A wafer-centring station of about 14 kg needs a plate between its 460 x 300 mm body and a flat machine frame; 150 are needed a year, within 520 x 400 mm of room. From the plate's centre, the frame's four M8 screws lie at (±150, ±165) and the body's M6 clamp screws at (±70, ±138), reaching 9 mm below the body's underside; two adjuster blocks, 30 x 10 mm, each take M5 screws at x = ±196 and ±216, y = -162. Cleanroom air comes down through the body over two fields of 74 x 48 mm centred at (±150, 0), and two exhaust filters, 7 mm across, hang 5 mm below the body at (137.5, -136) and (148.5, -136): all this air must escape although the plate lies flat on the frame.

The plate must carry the body, hold threads and let air out sideways. I mill it from aluminium 6061-T6 and anodise it; at 470 x 360 x 10 mm it weighs about 4.2 kg, where steel would weigh 12.

The outline leaves 15 mm outside the frame screws' centres and holds the adjuster blocks. The M8 screws get 9 mm holes. The M6 and M5 threads go right through, so the clamp screws have 9 mm of thread.

Two openings of 80 x 54 mm surround the air fields. From each, a channel 54 mm wide and 5 mm deep runs along the underside to the nearest side edge, so a flat frame can't close it; 5 mm of plate remains above. A 32 x 20 mm slot clears the filters and has its own 20 mm channel to the right edge. The filters end level with that channel's roof and don't block it.

The model, in FreeCAD:

```python
"""Base plate."""

import FreeCAD as App
import Part
from FreeCAD import Vector

BOTH = (1, -1)
BASE_W, BASE_D, BASE_T, BASE_CORNER, BASE_CHAMFER = 470, 360, 10, 3, 0.5
MOUNT_X, MOUNT_Y, MOUNT_HOLE = 150, 165, 9
ADJUSTER_X = 206
ADJUSTER_Y = -162
ADJUSTER_PITCH = 20
CLAMP_X = 70
CLAMP_Y = 138
VENT_X = 150
VENT_PITCH = 13
VENT_GRID = (6, 4)
VENT_R = 8.5
VENT_L, VENT_W = (count * VENT_PITCH + 2 for count in VENT_GRID)
CHANNEL_DEPTH, EXHAUST_L, EXHAUST_W = 5, 32, 20  # the exhaust filters under the body blow into a slot with a channel of its own
MANIFOLD_AT = (143, -128)
EXHAUST_Y = -8
EXHAUST_AT = (MANIFOLD_AT[0], MANIFOLD_AT[1] + EXHAUST_Y)


def upright(shape):
    return [e for e in shape.Edges if e.BoundBox.ZLength > BASE_T / 2]


def vent(x):
    box = Part.makeBox(VENT_L, VENT_W, BASE_T, Vector(x - VENT_L / 2, -VENT_W / 2, 0))
    return box.makeFillet(VENT_R, upright(box))


def slot(x, y, length, width):
    r = width / 2
    a = length / 2 - r
    wire = Part.Wire([
        Part.LineSegment(Vector(x - a, y - r, 0), Vector(x + a, y - r, 0)).toShape(),
        Part.Arc(Vector(x + a, y - r, 0), Vector(x + a + r, y, 0), Vector(x + a, y + r, 0)).toShape(),
        Part.LineSegment(Vector(x + a, y + r, 0), Vector(x - a, y + r, 0)).toShape(),
        Part.Arc(Vector(x - a, y + r, 0), Vector(x - a - r, y, 0), Vector(x - a, y - r, 0)).toShape(),
    ])
    return Part.Face(wire).extrude(Vector(0, 0, BASE_T))


def drill(places, diameter):
    return [Part.makeCylinder(diameter / 2, BASE_T, Vector(x, y, 0)) for x, y in places]


plate = Part.makeBox(BASE_W, BASE_D, BASE_T, Vector(-BASE_W / 2, -BASE_D / 2, 0))
plate = plate.makeChamfer(BASE_CORNER, upright(plate))
plate = plate.cut([vent(i * VENT_X) for i in BOTH] + [slot(*EXHAUST_AT, EXHAUST_L, EXHAUST_W)])
plate = plate.makeChamfer(BASE_CHAMFER, [e for e in plate.Edges if e.CenterOfMass.z > BASE_T - 0.01])

plate = plate.cut([
    Part.makeBox(BASE_W / 2, VENT_W, CHANNEL_DEPTH, Vector(VENT_X, -VENT_W / 2, 0)),
    Part.makeBox(BASE_W / 2, VENT_W, CHANNEL_DEPTH, Vector(-VENT_X - BASE_W / 2, -VENT_W / 2, 0)),
    Part.makeBox(BASE_W / 2, EXHAUST_W, CHANNEL_DEPTH, Vector(EXHAUST_AT[0], EXHAUST_AT[1] - EXHAUST_W / 2, 0)),
])

holes = drill([(i * MOUNT_X, j * MOUNT_Y) for i in BOTH for j in BOTH], MOUNT_HOLE)
holes += drill([(i * CLAMP_X, j * CLAMP_Y) for i in BOTH for j in BOTH], 6)  # M6
holes += drill([(i * ADJUSTER_X + j * ADJUSTER_PITCH / 2, ADJUSTER_Y) for i in BOTH for j in BOTH], 5)  # M5

result = plate.cut(holes).removeSplitter()
Part.show(result)
```
